Two small gear motors set the oil valves in each prosthetic knee, and each needs a coupling that also gives it a home position: 2,000 a year. From the motor plate's face, the 3 mm shaft reaches 6.5 mm and has a flat 1 mm from its axis; a thrust washer fills the first 0.5 mm, and the valve spool's tang, 1.88 mm thick, stands from 6.7 to 8.2 mm. All this lies in a recess 8.5 mm across and 8.4 mm deep. A screw head, 3 mm across and 1.6 mm high, stands on the plate 4.5 mm from the axis and must stop the rotation at both ends of a 116° travel. The motor gives 0.075 N·m at most, and the oil pushes the spool toward the plate with 18 N.

I turn the hub from stainless 316, 7.9 mm across, so it clears its recess by 0.3 mm all round. It runs from 0.5 to 8.2 mm and passes the oil's 18 N to the washer instead of the gearbox.

The stop is a flat-sided notch at the lower end. Its face lies 0.88 mm from the axis. The screw head touches it when 4.5 × cos α − 0.88 = 1.5, so α = 58° to each side and the travel is 116°. At 1.9 mm the notch ends 0.3 mm above the head.

A reamed 3.01 mm bore centres the hub on the shaft, and an M2 set screw bears on the shaft's flat.

The upper end has a slot 2 mm wide and 1.6 mm deep. The tang has 0.12 mm of play there, so the spool can find its own centre.

CAD program (CadQuery, mm):

```python
"""Valve hub."""

import cadquery as cq

HUB_D = 7.9
HUB_FROM = 0.5
HUB_TO = 8.2
HUB_EDGE = 0.3
BORE_D = 3.01
SLOT_W = 2
SLOT_DEEP = 1.6
NOTCH_AT, NOTCH_H = 0.88, 1.9  # the hub's notch meets a screw head at both ends of the travel; the encoder counts from there
SCREW_D, SCREW_Z = 2, 4

hub = (
    cq.Workplane("XY", origin=(0, 0, HUB_FROM))
    .circle(HUB_D / 2)
    .extrude(HUB_TO - HUB_FROM)
    .faces("|Z")
    .edges()
    .chamfer(HUB_EDGE)
)

notch = cq.Workplane("XY", origin=(NOTCH_AT, 0, 0)).box(
    HUB_D, 2 * HUB_D, NOTCH_H, centered=(False, True, False)
)
slot = cq.Workplane("XY", origin=(0, 0, HUB_TO - SLOT_DEEP)).box(
    SLOT_W, 2 * HUB_D, SLOT_DEEP, centered=(True, True, False)
)
bore = cq.Workplane("XY").circle(BORE_D / 2).extrude(HUB_TO)

# the screw's hole runs from the +x side into the bore
screw = cq.Workplane("YZ", origin=(0, 0, SCREW_Z)).circle(SCREW_D / 2).extrude(HUB_D)

result = hub.cut(notch).cut(slot).cut(bore).cut(screw)
```
